Inside a soft mains connector, a rigid insulator must locate three sprung contacts and keep moulding compound off them.

Datum: centre of the connector's face, z = 0; earth is toward +y.
- Poles at (-7, -2), (0, 2), (7, -2). Pins of 2 x 4 mm enter up to 15 mm.
- Contacts, from each pole: 3.6 mm wide, y = -2.4 to 3.15, z = 5.9 to 24. Their tips, at z = 5.9 to 7, spread to 4.3 mm. They need 0.1 mm of float sideways. A fold of 1.2 mm inside radius, its crest at y = 2.55, starts at z = 15.2 and can take a forward pull of 17 N.
- Cores, 2.4 mm, leave rearward 2 mm above each pole.
- A separate lid closes the -y side at y = -5.5. Its press-fit plugs prop the walls beside each contact and reach to 2.6 mm below the pole, which keeps the contact from dropping. Behind z = 20.1 they step up to 0.2 mm above the pole and stop the contact's box, which ends at z = 20, when a pin pushes it back. At the rear they hold the other half of each core's hole.
- The soft nose round it is 23 x 15.8 mm with 4.6 mm chamfers at +y; leave it at least 0.8 mm of cover.
- Compound arrives at about 10 MPa.
- 70 °C, V0, 3 mm between bare poles.
- 500,000 a year.

Stiffness under hot compound decides the material: PBT-GF30 V0, injection moulded as an open tray so that the contacts can be laid in already wired.

Three troughs, 4 mm wide at the rim, still leave 0.1 mm free on each side of a contact's box after draft. From z = 5.65 to 7.2 they widen to 5 mm for the spread tips. Their floors are rounded, which helps them carry the pressure as arches.

The outer walls are 1.45 mm thick, but only 0.95 mm beside the tips. That is the price of fitting 20.9 mm inside a 23 mm nose, and it needs a moulding test.

A round tongue on each floor stands 0.1 mm ahead of the contact's fold. It takes the pull and keeps the tips clear of the front wall.

Entry slots narrow from 2.9 x 5.4 to 2.6 x 5.1 mm and steer the pins. At the rear, half-round 2.2 mm saddles squeeze the 2.4 mm cores and shut out the melt.

CAD program (CadQuery, mm):

```python
"""Contact housing."""

import math
import cadquery as cq

POLE_PITCH, EARTH_OFFSET = 14, 4
ENTRY_W, ENTRY_H, FUNNEL = 2.6, 5.1, 2  # in the housing; they take the 2.5 x 5 gauge
POLES = [(-POLE_PITCH / 2, -EARTH_OFFSET / 2), (0, EARTH_OFFSET / 2), (POLE_PITCH / 2, -EARTH_OFFSET / 2)]
DRAFT = 0.6
PLAY = 0.1
BEND_R = 1.2
FOLD_Y = 1.35
THROAT_Z = 13.6
THROAT_L = 1.6
BARREL_END = 24
WIRE_Y = 2
HOUSING_W, HOUSING_Y, HUMP_W, HUMP_Y, HOUSING_R, RIM_Y = 20.9, 2.8, 7.4, 6.8, 2, -5.5
HOUSING_Z, CHAMBER_Z, STOP_Z, GLAND_Z, HOUSING_END = 1.8, 5.65, 14.1, 25, 27
CHAMBER_W, FLARE_W, FLARE_END = 4, 5, 7.2  # the flare's pocket lets the spread tips follow a blade that is off centre
STOP_Y = 2.7
STOP_R = 1.4
FLOOR_Y = 3.25
FLOOR_R = 1.85
GLAND_D, GLAND_L = 2.2, 2.5  # squeezes a core's insulation


def slab(x, width, z0, z1, y, r=0):
    """A drafted block from the plane of the housing's rim to y, where its long edges are rounded by r."""
    block = (
        cq.Workplane("ZX", origin=(x, RIM_Y, (z0 + z1) / 2))
        .rect(z1 - z0, width)
        .extrude(y - RIM_Y, taper=DRAFT)
    )
    if r:
        block = block.faces(">Y").edges("|Z").fillet(r)
    return block


def gland(x, y):
    """Where a pole's core leaves the housing: half in the end wall, half in the cap."""
    return cq.Workplane("XY", origin=(x, y + WIRE_Y, HOUSING_END)).circle(GLAND_D / 2).extrude(-GLAND_L)


def entries():
    spread = 2 * CHAMBER_Z * math.tan(math.radians(FUNNEL))
    return (
        cq.Workplane("XY", origin=(0, 0, 0.2))  # C13 entry slots
        .pushPoints(POLES)
        .rect(ENTRY_W + spread, ENTRY_H + spread)
        .extrude(CHAMBER_Z, taper=FUNNEL)
    )


def tongue(x, y):
    """A round stop on a trough's floor, which stands in the contact's throat and keeps its tips off the front wall"""
    return (
        cq.Workplane("ZX", origin=(x, y + FOLD_Y + BEND_R, THROAT_Z + THROAT_L - PLAY - BEND_R))
        .circle(BEND_R)
        .extrude(FLOOR_Y - FOLD_Y - BEND_R + PLAY, taper=-DRAFT)
    )


def chambers():
    """A trough a pole: wider where the leaves flare, with a tongue that stops the contact's fold and a saddle for the core."""
    rooms = cq.Workplane("XY")
    for x, y in POLES:
        trough = (
            slab(x, FLARE_W, CHAMBER_Z, FLARE_END, y + STOP_Y, STOP_R)
            .union(slab(x, CHAMBER_W, CHAMBER_Z, GLAND_Z, y + STOP_Y, STOP_R))
            .union(slab(x, CHAMBER_W, STOP_Z, GLAND_Z, y + FLOOR_Y, FLOOR_R))
            .union(slab(x, CHAMBER_W, BARREL_END, HOUSING_END, y + WIRE_Y))
            .union(gland(x, y))
            .cut(tongue(x, y))
        )
        rooms = rooms.union(trough)
    return rooms


def make_contact_housing():
    shoulders = cq.selectors.BoxSelector(
        (-HUMP_W / 2, HOUSING_Y - 0.1, HOUSING_Z), (HUMP_W / 2, HOUSING_Y + 0.1, HOUSING_END)
    )
    return (
        slab(0, HOUSING_W, HOUSING_Z, HOUSING_END, HOUSING_Y, HOUSING_R)
        .union(slab(0, HUMP_W, HOUSING_Z, HOUSING_END, HUMP_Y, HOUSING_R))
        .edges("|Z")
        .edges(shoulders)
        .fillet(STOP_R)
        .cut(chambers())
        .cut(entries())
    )


result = make_contact_housing()
```
